- Carries the switchgear inside a closed, dry cabinet door, so that it can be wired on the bench and put in whole. Datum: the plate's middle.
- Mounted on four M5 standoffs, welded in the door at 252 to each side and 218 up and down; expect them to be 0.5 mm out.
- Six 180 mm top-hat rails: middles 160 to each side, at heights 160, 10 and -140. Each has two M4 screws, 150 apart.
- A circuit board on four M3 standoffs, 90 x 70 apart, centred 10 up.
- An M6 earth stud, 220 below the middle.
- Room: 600 wide, from 250 below to 260 above.
- Gear: about 4 kg; the door swings.
- The back can't be reached once it is in place.
- 100 a year.

Inside a dry cabinet, stainless buys nothing. Galvanised sheet is cheaper, needs no paint, and its bare zinc makes good contact for the earth stud. At 1.5 mm it carries 4 kg of gear between four corners and is thick enough for pressed-in fasteners.

Those matter because nobody can hold a nut behind the plate. Twelve 5.4 mm holes take M4 press nuts for the rails, four of 4.2 mm take the board's standoffs, and one of 6 mm takes the earth stud.

The outline is 540 x 470 mm with 6 mm corners, which puts the mounting points 17 to 18 mm from the edges. Their holes are 6 mm for M5 screws, so each standoff may be off by the 0.5 mm allowed. Everything is cut in one laser run with no folds, and the plate stays flat for wiring.

The model, in CadQuery:

```python
"""Electrical plate."""

import cadquery as cq

CLEAR = {3: 3.4, 4: 4.5, 5: 5.5, 6: 6.6, 8: 9}
CLINCH = {4: (5.4, 7.9, 2), 5: (6.4, 8.7, 2)}  # shank, body, height
GEAR_W = 540
GEAR_H = 470
GEAR_T = 1.5
GEAR_SCREWS = [(u, v) for u in (-252, 252) for v in (-218, 218)]
DIN_SCREWS = (-75, 75)
ROW_A, ROW_B, ROW_C, DIN_U = 160, 10, -140, 160
DIN_RAILS = [(u, v) for v in (ROW_A, ROW_B, ROW_C) for u in (DIN_U, -DIN_U)]
GEAR_EARTH = (0, -220)
BOARD_V = 10
BOARD_HOLES = [(u, v) for u in (-45, 45) for v in (-35, 35)]

result = (
    cq.Workplane("XY")
    .rect(GEAR_W, GEAR_H)
    .extrude(-GEAR_T)
    .edges("|Z")
    .fillet(6)
    .faces(">Z")
    .workplane(origin=(0, 0, 0))
    .pushPoints(GEAR_SCREWS)
    .hole(CLEAR[5] + 0.5)
    .pushPoints([(u + du, v) for u, v in DIN_RAILS for du in DIN_SCREWS])
    .hole(CLINCH[4][0])
    .pushPoints([(u, v + BOARD_V) for u, v in BOARD_HOLES])
    .hole(4.2)
    .pushPoints([GEAR_EARTH])
    .hole(6)
)
```
